Two lift rotors of a survey drone hang on a 22 mm carbon boom under the left wing, and this fitting, 200 a year, carries their thrust into the wing: up to 33 N each, at 95 and 895 mm behind the nose. The boom's axis runs fore and aft at x = 314 from the centreline and z = 266 above the ground; the wing there reaches from y = 388 to 689 with 0.88 mm skins, notched 26 mm wide for the fairing ahead of y = 394 on top and 425 below, and behind y = 610 on both. Across it run a 14 mm spar at y = 500, z = 285, which must slide, and two joiner sockets that end at x = 298, one round of 22 mm at y = 460, z = 284, whose end bears with about 320 N at 3 g, and one of 14 x 12 at y = 578, z = 278, besides motor wires that enter the boom at y = 537 through a 9 mm hole. The aileron servo's leads cross over the boom in a 12 mm way at y = 550, z = 279. On the lower skin the ledge of the motor controller's panel reaches out to x = 301 between y = 464 and 560, and 2.85 mm up from the wing's underside. The clamp rings of the rotors' folding arms leave the boom free from y = 383 to 691.

A single rotor at full thrust twists the wing with 33 x 0.405 = 13 N m about the spar, so boom, spar and sockets should meet in one piece. Its shape, a curved saddle crossed by tubes, can only sensibly be sintered; I use PA12 with 1.2 mm walls.

The boom lies in a 22.3 mm bore, bonded. A 2.5 mm web stands over it lengthwise and carries thrust up to the spar. A 2.5 mm rib at x = 298 ends the two sockets, with bonded seats 12 mm long, so the round socket's 320 N passes through the rib into both skins. The rib stops 0.3 mm clear of the controller panel's ledge, so it reaches the lower skin only ahead of y = 464 and behind y = 560.

The spar's bore is 14.3, loose enough to slide. Separate bores let the wires through rib and saddle.

At both ends the fitting fills the skins' notches flush, with a 0.25 mm gap, and forms the fairing's ends. The saddle is relieved by 0.6 mm where the lower skin folds round the boom.

The part in CadQuery (millimetres):

```python
"""Left boom frame."""

import math
import cadquery as cq

FITTING_WALL = 1.2
ROOT_X = 120
WING = [  # station x, y of the leading and trailing edge, their z, thickness in % of the chord
    (ROOT_X, 370, 689, 278, 260, 13), (990, 453, 689, 273.3, 260, 13)]
WING_CAMBER = 4  # % of the chord, NACA 4413
WING_WALL = 0.88
RIB_T = 1.2
WING_FIT = WING_WALL + 0.17  # ribs and fittings lie so far under the outside
EDGE_T = 1.0  # trailing edges
COVER_T, LEDGE_T = 1.2, 1.5
COVER_BED = 0.15  # room between cover and ledge
LAND, WINDOW_GAP = 5, 0.25  # a fitting is bonded so far under the skin round a window, and fills the window but for this gap
ESC_PANEL = (177, 296, 469, 555)  # x0, x1, y0, y1
JOINERS = [(460, 284, 22), (578, 278, 12)]  # y, z, outside diameter of the sockets
SOCKET_END = 298
BOND = 0.3
REAR_SOCKET_W = 14  # the rear socket is flat-sided: it sets the incidence, and lets its joiner lie 1 fore or aft
COLLAR_L, COLLAR_WALL = 12, 1.7  # seats of the tubes' ends
SPAR_Y, SPAR_Z, SPAR_D, SPAR_END = 500, 285, 14, 846
WIREWAY = (550, 279, 12)  # y, z, diameter
RIB_WEB = 3
ROOT_RIB_T = 2.5
PRINTED_PLAY = 0.3  # of what turns or slides in a sintered bore
BOOM_X, BOOM_Z, BOOM_D, BOOM_FAIRING_D = 314, 266, 22, 25
BOOM_WINDOW, BOOM_NOTCHES = 26, {1: (394, 610), -1: (425, 610)}  # the ends of its fairing notch the upper and lower skin up to and from these y
SHOULDER_RELIEF = (30, 0.6)  # in the boom's saddle, for the lower skin's folds: width, depth
BOOM_PORT = (537, 271.5, 9)
FOLDS = [(351, -1), (723, 1)]  # y of the pin, the way the spread arm points
COLLAR_END = -26
CLAMP_W = 6
FAIRING_END = COLLAR_END - CLAMP_W - BOND


def between(rows, at):
    """The row at a station."""
    first, last = rows
    t = (at - first[0]) / (last[0] - first[0])
    return [a + t * (b - a) for a, b in zip(first, last)]


def foil(u, side, chord, thick, camber):
    """Height of a four-digit NACA section over its chord line, u of the way back."""
    half = 5 * (0.2969 * math.sqrt(u) - 0.126 * u - 0.3516 * u ** 2 + 0.2843 * u ** 3 - 0.1036 * u ** 4)
    arch = (0.8 * u - u * u) / 0.16 if u < 0.4 else (0.2 + 0.8 * u - u * u) / 0.36
    return chord * (camber * arch + side * thick * half) / 100 + side * u * EDGE_T / 2


def foil_wire(points):
    """Upper skin, lower skin and the blunt trailing edge."""
    nose = len(points) // 2
    pace, steps = (points[nose + 1] - points[nose - 1]) * 0.5, list(range(nose + 1))
    first = (points[1] * 4 - points[0] * 3 - points[2]) * 0.5
    last = (points[-1] * 3 - points[-2] * 4 + points[-3]) * 0.5
    return cq.Wire.assembleEdges([
        cq.Edge.makeSpline(points[:nose + 1], tangents=[first, pace], parameters=steps, scale=False),
        cq.Edge.makeSpline(points[nose:], tangents=[pace, last], parameters=steps, scale=False),
        cq.Edge.makeLine(points[-1], points[0])])


def wing_z(x, y, side):
    """Height of the wing's upper (side 1) or lower (-1) skin."""
    _, front, back, z_front, z_back, thick = between(WING, x)
    u = (y - front) / (back - front)
    return z_front + u * (z_back - z_front) + foil(u, side, back - front, thick, WING_CAMBER)


def wing_points(row, inset=0.0, reach=1.0, count=10):
    """From the top of the trailing edge round the nose to its underside."""
    x, front, back, z_front, z_back, thick = row

    def spot(turn):
        u = reach * (1 - math.cos(turn))
        height = foil(u, math.copysign(1, turn), back - front, thick, WING_CAMBER)
        return cq.Vector(x, front + u * (back - front), z_front + u * (z_back - z_front) + height)

    points = []
    for k in range(count, -count - 1, -1):
        turn = k * math.pi / 2 / count
        along = (spot(turn + 0.01) - spot(turn - 0.01)).normalized()
        points.append(spot(turn) + cq.Vector(0, along.z, -along.y) * inset)
    return points


def wing_outline(x, inset=0.0):
    """A room inside ends where the skins close in."""
    return foil_wire(wing_points(between(WING, x), inset, 0.975 - 0.028 * inset if inset else 1))


def wing(x0, x1, inset=0.0):
    """The straight part of the left wing between two stations."""
    return cq.Workplane(obj=cq.Solid.makeLoft([wing_outline(x, inset) for x in (x0, x1)], True))


def block(x0, x1, y0, y1, z0, z1):
    return cq.Workplane("XY", origin=(x0, y0, z0)).box(x1 - x0, y1 - y0, z1 - z0, centered=False)


def rod(x0, x1, y, z, d):
    """A spanwise cylinder."""
    return cq.Workplane("YZ", origin=(x0, y, z)).circle(d / 2).extrude(x1 - x0)


def boom_rod(d):
    """A cylinder along the boom, as long as its fairing."""
    front, rear = [y + way * FAIRING_END for y, way in FOLDS]
    return cq.Workplane("XZ", origin=(BOOM_X, front, BOOM_Z)).circle(d / 2).extrude(front - rear)


def prism(plane, x0, x1, y0, y1, grow, z0, z1, radius=3):
    """An upright prism on a rectangle that is grown or shrunk, with round corners."""
    return (
        cq.Workplane(plane)
        .workplane(offset=z0)
        .center((x0 + x1) / 2, (y0 + y1) / 2)
        .rect(x1 - x0 + 2 * (grow - radius), y1 - y0 + 2 * (grow - radius))
        .offset2D(radius)
        .extrude(z1 - z0)
    )


def esc_surround():
    """Room for the ledge of the flush cover next to the rib."""
    x0, x1, *_ = ESC_PANEL
    return (prism("XY", *ESC_PANEL, LAND + BOND, 255 - BOND, 268 + BOND)
            .cut(wing(x0 - 8, x1 + 8, COVER_T + COVER_BED + LEDGE_T + BOND)))


chord_plane = cq.Plane((0, WING[0][2], WING[0][4]), (1, 0, 0), (0, WING[0][3] - WING[0][4], WING[0][2] - WING[0][1]))


def boom_notches(side):
    x0, x1, (front, rear) = BOOM_X - BOOM_WINDOW / 2, BOOM_X + BOOM_WINDOW / 2, BOOM_NOTCHES[side]
    return [(x0, x1, WING[0][1], front), (x0, x1, rear, WING[0][2] + 14)]


def skin_window(outline, side, grow=0.0):
    """Square to the chord plane, over (side 1) or under (-1) it."""
    x0, x1, y0, y1 = outline
    z0, z1 = (0, 45) if side > 0 else (-30, 0)
    return prism(chord_plane, x0, x1, y0 - WING[0][2], y1 - WING[0][2], grow, z0, z1, 2)


def inside_z(x, y, side):
    """Height of what is bonded to the upper (side 1) or lower (-1) skin."""
    return wing_z(x, y, side) - side * WING_FIT * math.hypot(1, 5 * (wing_z(x, y + 0.1, side) - wing_z(x, y - 0.1, side)))


def chord_y(x, u):
    _, front, back, *_ = between(WING, x)
    return front + u * (back - front)


def lightening_holes(x, back, keep):
    """y, z and diameter of a rib's round holes, which keep clear of these circles."""
    pitch, holes = chord_y(x, 0.1) - chord_y(x, 0), []
    for y in (chord_y(x, k / 10 + 0.02) for k in range(1, 9)):
        top, low = inside_z(x, y, 1), inside_z(x, y, -1)
        z = (top + low) / 2
        d = min(0.96 * (top - low), pitch + RIB_WEB, 2 * (back - y), *(2 * math.dist((y, z), at) - size for *at, size in keep)) - 2 * RIB_WEB
        if d > 6:
            holes.append((y, z, math.floor(d)))
    return holes


def web(x, thick, keep):
    """A rib that is part of a sintered fitting."""
    rib = block(x, x + thick, 360, 700, 250, 315)
    for y, z, d in lightening_holes(x, WING[0][2], keep):
        rib = rib.cut(rod(x - 1, x + thick + 1, y, z, d))
    return rib


def rear_socket(x0, x1, grow):
    y, z, d = JOINERS[1]
    return block(x0, x1, y - REAR_SOCKET_W / 2 - grow, y + REAR_SOCKET_W / 2 + grow, z - d / 2 - grow, z + d / 2 + grow)


def shoulder_relief(x0, x1, wall):
    """Room for the lower skin's folds, grown by a wall."""
    (width, depth), (front, rear) = SHOULDER_RELIEF, BOOM_NOTCHES[-1]
    return (block(BOOM_X - width / 2 - wall, BOOM_X + width / 2 + wall, front - wall, rear + wall, 250, BOOM_Z + 3)
            .cut(wing(x0, x1, WING_FIT + depth + wall)))


def make_left_boom_frame():
    """The boom's saddle and the ends of its fairing, with the web that takes the rotors' thrust to the spar, and the rib where the sockets end."""
    rib_x, x1 = SOCKET_END + RIB_T - ROOT_RIB_T, BOOM_X + BOOM_WINDOW / 2 + LAND
    keep = [(SPAR_Y, SPAR_Z, SPAR_D), WIREWAY, BOOM_PORT, *((y, z, d + 5) for y, z, d in JOINERS)]
    fairing_rod = boom_rod(BOOM_FAIRING_D)

    room = (
        wing(rib_x - 3, x1 + 2, WING_FIT + FITTING_WALL)
        .cut(web(rib_x, ROOT_RIB_T, keep))
        .cut(block(BOOM_X - ROOT_RIB_T / 2, BOOM_X + ROOT_RIB_T / 2, 360, 700, BOOM_Z, 315))
        .cut(fairing_rod)
        .cut(shoulder_relief(rib_x - 4, x1 + 3, FITTING_WALL))
    )

    # what fills the skins' notches
    flush = cq.Workplane("XY")
    for side in (1, -1):
        for outline in boom_notches(side):
            flush = flush.add(skin_window(outline, side, -WINDOW_GAP))
    flush = flush.combine().intersect(wing(BOOM_X - BOOM_WINDOW, BOOM_X + BOOM_WINDOW).union(fairing_rod))

    y, z, d = JOINERS[0]
    port_y, port_z, port_d = BOOM_PORT
    return (
        wing(rib_x - 1, x1, WING_FIT)
        .union(flush)
        .cut(room)
        .cut(shoulder_relief(rib_x - 4, x1 + 3, 0))
        .cut(esc_surround())
        # seats of the two sockets
        .union(rod(SOCKET_END - COLLAR_L, SOCKET_END, y, z, d + 2 * COLLAR_WALL))
        .union(rear_socket(SOCKET_END - COLLAR_L, SOCKET_END, COLLAR_WALL))
        # for the two sockets and the spar
        .cut(rod(ROOT_X - 1, SOCKET_END, y, z, d + BOND))
        .cut(rear_socket(ROOT_X - 1, SOCKET_END, BOND / 2))
        .cut(rod(ROOT_X + ROOT_RIB_T, SPAR_END, SPAR_Y, SPAR_Z, SPAR_D + PRINTED_PLAY))
        .cut(boom_rod(BOOM_D + BOND))
        .cut(rod(rib_x - 2, BOOM_X, port_y, port_z, port_d))
        .cut(rod(rib_x - 2, x1, *WIREWAY))
    )


result = make_left_boom_frame()
```
